- Carries one pipetting tip's rack along an arm. Datum: x from the line of tips, y along the arm from the rack's middle, z from the four shafts' middle.
- Rack: 6 mm wide, x 6 to 14, ribs 7.8 mm wide at x 8 to 10, teeth toward +x. It slides 195 mm; its needle point hangs as low as z -445 and may stray 0.3 mm by play.
- Square shafts, 4.5 mm, run along y at x 18.5, z ±19 and ±57. One, which may be any, drives a pinion (11 mm over 6 mm long teeth, 8 mm journals, 12 mm bush at the front). The others pass freely.
- Guide blocks: faces at x 32, centres z -82 and 38, each 20 mm high with four M3 threads, 10 x 15.
- The next cage is 18 mm away. Its guide blocks, at z 82 and -38, are longer than that, and overhang this cage's back from x 32 outward. Nothing may pass inward of x 6.
- Linkage pins: M3 at y -8, z ±66 and ±113.
- 30 N upward at the needle.
- 800 a year.

Everything depends on fitting into 18 mm. The cage is 17.8 mm thick, milled from aluminium 6061-T6 and hard anodised, because the rack slides in it.

A cross-shaped slot holds the rack by flanks and ribs, with 0.05 mm at each flank. The guide is 252 mm long, so play moves the lowest needle by 0.05 + 0.1 x 319 / 252 = 0.18 mm.

All four shaft positions have the same stepped bore: 12 mm for teeth and bush, then 8.05 mm for the rear journal. So this cage works with any shaft, and the unused bores let the others pass: a 4.5 mm square measures 6.4 mm across its corners.

Two pads meet the guide blocks. A 2 mm nib beyond the lower pad sets the cage's height on its block. It doesn't set the lean: the blocks slide on their rails, and 0.15 mm of play round each screw head, 9 mm from the block's middle, would let the cage lean by up to 0.15 x 445 / 9 = 7.4 mm at the lowest needle. So its long face is set upright with a square before the screws are tightened. The block screws are sunk from the inner face, and go in before the rack covers some of them. Threads for linkage pins are mirrored about the middle. Four cross holes stand near the ends. Nothing is screwed to them on this cage, as only other cages carry a plate there, so they can be left out.

The model, in CadQuery:

```python
"""Low cage."""

import cadquery as cq

SIDES = (-1, 1)
PITCH = {2.5: 0.45, 3: 0.5, 4: 0.7, 5: 0.8, 6: 1.0, 8: 1.25, 10: 1.5}
CLEAR = {2.5: 2.9, 3: 3.4, 4: 4.5, 5: 5.5, 6: 6.6, 8: 9}
MINI_H = 10
MINI_BLOCK = (28.9, 20)
MINI_HOLES = ((5, 7.5), (-5, -7.5), (5, -7.5), (-5, 7.5))
LONG_HOLES = ((8, -7.5), (-8, 7.5))
SPINE_U = 41
RAIL_SEAT = 1
RAIL_RISE = (82, -38)
SHAFT_U = 18.5
SHAFT_RISE = (57, 19, -19, -57)
CAGE_U, CAGE_Y, DRIVE_CAGE_REAR, CAGE_H, CAGE_NIB, GUIDE_PLAY = (6, 30), (-11.3, 6.5), 12.5, 252, (2, 4, 6), 0.05
CAGES = {"High cage": (1, CAGE_Y, MINI_HOLES[0]), "Low cage": (-1, CAGE_Y, MINI_HOLES[0]), "Drive cage": (1, (CAGE_Y[0], DRIVE_CAGE_REAR), LONG_HOLES[0])}  # outer guide block high or low, faces, a block's screw
RAIL_U = SPINE_U + RAIL_SEAT
PAD_U = RAIL_U - MINI_H
CAGE_SEAT_U = PAD_U - 7.5
CAGE_SCREW_U, CAGE_SCREW_RISE, PIVOT_Y = 23, (104, 120), -8
RACK_U = (6, 14)
RACK_W = 6
RACK_ROOM = 0.3
RIB_U = (8, 10)
RIB_ROOM = 8
PINION_W = 6
HUB_D = 8
BUSH_D = 12
SHORT_RISE = 113
LONG_RISE = 66


def square(pitch, centre=(0, 0)):
    """The corners of a bolt pattern; the first two lie on a diagonal."""
    a, b = pitch if isinstance(pitch, tuple) else (pitch, pitch)
    return [(centre[0] + i * a / 2, centre[1] + j * b / 2) for i, j in ((1, 1), (-1, -1), (1, -1), (-1, 1))]


def block(xs, ys, zs):
    return cq.Workplane("XY", origin=(xs[0], ys[0], zs[0])).box(
        xs[1] - xs[0], ys[1] - ys[0], zs[1] - zs[0], centered=False
    )


PIVOTS = [(PIVOT_Y, s * rise) for s in SIDES for rise in (LONG_RISE, SHORT_RISE)]


def cage_screws(name):
    high, ys, hole = CAGES[name]
    return [p for rise in RAIL_RISE for p in square((2 * hole[0], 2 * hole[1]), (sum(ys) / 2, high * rise))]


def cage_back(name):
    """What stands on a cage's back, as (ys, zs, u): a pad for each guide block, and last the nib that the outer block is pushed against."""
    (high, ys, _), half, (rise, width, length) = CAGES[name], MINI_BLOCK[1] / 2, CAGE_NIB
    (outer, inner), middle = RAIL_RISE, sum(ys) / 2
    steps = [(ys, inner - half, inner + half, PAD_U), (ys, outer - half, outer + half + length, PAD_U), ((middle - width / 2, middle + width / 2), outer + half, outer + half + length, PAD_U + rise)]
    return [(across, sorted((high * a, high * b)), u) for across, a, b, u in steps]


name = "Low cage"

(inner, outer), (front, rear), half = CAGE_U, CAGES[name][1], CAGE_H / 2
bores = [(SHAFT_U, z) for z in SHAFT_RISE]

part = block(CAGE_U, (front, rear), (-half, half))
for ys, zs, u in cage_back(name):
    part = part.union(block((outer, u), ys, zs))

# Rack groove, with room for its rib
part = (
    part.copyWorkplane(cq.Workplane("XY", origin=(0, 0, -half)))
    .moveTo(inner, 0)
    .rect(RACK_U[1] - inner + RACK_ROOM, RACK_W + 2 * GUIDE_PLAY, centered=(False, True))
    .cutBlind(CAGE_H)
    .moveTo(sum(RIB_U) / 2, 0)
    .rect(RIB_U[1] - RIB_U[0] + 2 * GUIDE_PLAY, RIB_ROOM)
    .cutBlind(CAGE_H)
)

# Shaft bores and cage screws, from the front towards the rear
part = (
    part.copyWorkplane(cq.Workplane("XZ", origin=(0, front, 0)))
    .pushPoints(bores)
    .circle((HUB_D + GUIDE_PLAY) / 2)
    .cutBlind(-(rear - front))
    .pushPoints(bores)
    .circle(BUSH_D / 2)
    .cutBlind(-(PINION_W / 2 + 0.1 - front))
    .pushPoints([(CAGE_SCREW_U, s * z) for s in SIDES for z in CAGE_SCREW_RISE])
    .circle(3 / 2)
    .cutBlind(-(rear - front))
)

# Guide block screws and pivot threads, with the tap drill two pitches deeper
part = (
    part.copyWorkplane(cq.Workplane("YZ", origin=(inner, 0, 0)))
    .pushPoints(cage_screws(name))
    .circle(CLEAR[3] / 2)
    .cutBlind(PAD_U - inner)
    .pushPoints(cage_screws(name))
    .circle(5.8 / 2)
    .cutBlind(CAGE_SEAT_U - inner)
    .pushPoints(PIVOTS)
    .circle(3 / 2)
    .cutBlind(8)
    .pushPoints(PIVOTS)
    .circle((3 - PITCH[3]) / 2)
    .cutBlind(8 + 2 * PITCH[3])
)

result = part
```
